A floor robot's side brush is driven by this upright part, from the last pinion of a small gear train down to a hub that the owner pulls off by hand. Heights are from the floor, in mm.

- Pinion: acetal, 12 teeth, module 0.5, shift +0.3, at 14.5 centres; reduction 3.83:1. Room for the mating teeth: z 24.75 to 28.1.
- Lower bearing: acetal bore, 6.3 at z 24.8, narrowing to 6.1 at z 14.5.
- Upper bearing: acetal bore of 6.2, z 32 to 36.
- Felt washer, to keep hair out of the lower bearing: 14 across with a 6.2 hole, round the shaft between bearing and hub, z 13 to 14.5.
- Brush hub: soft plastic, z 4 to 13, with a 4.06 square socket open at the top and 7 deep. Two opposite sides have a recess 0.35 deep at z 8, for a click fit.
- Torque 0.027 N·m running, 0.08 when hair jams it.
- Hair and grit from below; bearings run dry.
- Two per robot, 400,000 a year.

Gear, shaft and coupling could be three pieces, but then two joints would have to carry the torque. Moulded as one in nylon, they need none, and nylon runs well in the acetal bearings.

- **Gear:** 46 teeth from 3.83 × 12, 3 wide, which leaves 0.3 under the next wheel.
- **Shaft:** 6.1 across at the gear and slightly tapered toward both ends, so that it draws from the mould and follows the lower bore.
- **Square:** 4 mm, 6.4 long. At 0.08 N·m its shear stress is 80 / (0.208 × 4³) = 6 MPa, so a jam won't twist it off.
- **Bead:** 0.3 high on two sides at z 8; the soft hub clicks over it and pulls off by hand.
- **Core:** a 2.7 hole from the top leaves a wall of about 1.7, so the shaft doesn't sink or bend as it cools.

Two jaws in the mould form the square with its bead, and the gate sits on the square's free end.

The part in FreeCAD (millimetres):

```python
"""Brush spindle."""

import math
import FreeCAD as App
import Part
from FreeCAD import Vector

DRAFT = 0.6  # degrees, on shaft, square and core; gear and bead have none
FINE = 0.5
SHIFT = 0.3
BACKLASH = 0.08
BRUSH_TEETH = 46
BRUSH_Z = (22.5, 24.5, 35, 37)
SPINDLE_D = 6
SQUARE = 4
HUB_Z = (4, 13)


def polar(r, angle):
    return Vector(r * math.cos(math.radians(angle)), r * math.sin(math.radians(angle)), 0)


def narrowing(z0, z1):
    return abs(z1 - z0) * math.tan(math.radians(DRAFT))


def round_prism(d, z0, z1):
    """A disc at z0, drawn to z1 and narrowing on the way."""
    return Part.makeCone(d / 2, d / 2 - narrowing(z0, z1), abs(z1 - z0),
                         Vector(0, 0, z0), Vector(0, 0, math.copysign(1, z1 - z0)))


def rounded_square(width, r, z):
    c = width / 2 - r
    centres = [Vector(c, c, z), Vector(-c, c, z), Vector(-c, -c, z), Vector(c, -c, z)]
    edges = []
    for i, centre in enumerate(centres):
        angle = 90 * i
        edges.append(Part.makeCircle(r, centre, Vector(0, 0, 1), angle, angle + 90))
        out = polar(r, angle + 90)
        edges.append(Part.makeLine(centre + out, centres[(i + 1) % 4] + out))
    return Part.Wire(edges)


def square_prism(width, r, z0, z1):
    """A rounded square at z0, drawn to z1 and narrowing on the way."""
    inset = narrowing(z0, z1)
    return Part.makeLoft([rounded_square(width, r, z0),
                          rounded_square(width - 2 * inset, r - inset, z1)], True, True)


def teeth(module, count, shift):
    """An involute outline; pinions (shift > 0) have a tooth on x, wheels a gap."""
    pressure, r = math.radians(20), module * count / 2
    base, tip, root = r * math.cos(pressure), r + module * (0.95 + shift), r - module * (1.25 - shift)

    def involute(a):
        return math.tan(a) - a

    def half(at):
        return math.degrees((math.pi / 2 + 2 * shift * math.tan(pressure)) / count - BACKLASH / (4 * r)
                            + involute(pressure) - involute(math.acos(min(base / at, 1))))

    start = max(base, root)
    flank = (start, (start + tip) / 2, tip)
    edges = []
    for k in range(count):
        middle = (k + 0.5 * (shift < 0)) * 360 / count
        rising = [polar(at, middle - half(at)) for at in flank]
        falling = [polar(at, middle + half(at)) for at in reversed(flank)]
        if root < base:
            edges.append(Part.makeLine(polar(root, middle - half(root)), rising[0]))
        edges.append(Part.Arc(*rising).toShape())
        edges.append(Part.makeLine(rising[-1], falling[0]))
        edges.append(Part.Arc(*falling).toShape())
        if root < base:
            edges.append(Part.makeLine(falling[-1], polar(root, middle + half(root))))
        edges.append(Part.makeLine(polar(root, middle + half(root)),
                                   polar(root, middle + 360 / count - half(root))))
    return Part.Face(Part.Wire(edges))


BRUSH_GEAR_Z = BRUSH_Z[1] + 0.3
SQUARE_Z, BEAD_Z = HUB_Z[0] + 2.6, HUB_Z[0] + 4

top = BRUSH_Z[3] - 1.2

gear = teeth(FINE, BRUSH_TEETH, -SHIFT).extrude(Vector(0, 0, 3))
gear.translate(Vector(0, 0, BRUSH_GEAR_Z))

lower_shaft = round_prism(SPINDLE_D + 0.1, BRUSH_GEAR_Z, HUB_Z[1])
upper_shaft = round_prism(SPINDLE_D + 0.1, BRUSH_GEAR_Z + 3, top)
square = square_prism(SQUARE, 0.6, HUB_Z[1], SQUARE_Z)

# the hub clicks over this bead
half_bead = [(SQUARE / 2 - 0.1, BEAD_Z - 1.2), (SQUARE / 2 + 0.3, BEAD_Z), (SQUARE / 2 - 0.1, BEAD_Z + 0.6)]
corners = half_bead + [(-x, z) for x, z in reversed(half_bead)]
points = [Vector(x, -1.2, z) for x, z in corners]
bead = Part.Face(Part.makePolygon(points + points[:1])).extrude(Vector(0, 2.4, 0))

spindle = gear.multiFuse([lower_shaft, upper_shaft, square, bead]).removeSplitter()
spindle = spindle.cut(round_prism(2.7, top, HUB_Z[1] + 1.5))

result = spindle
Part.show(result)
```
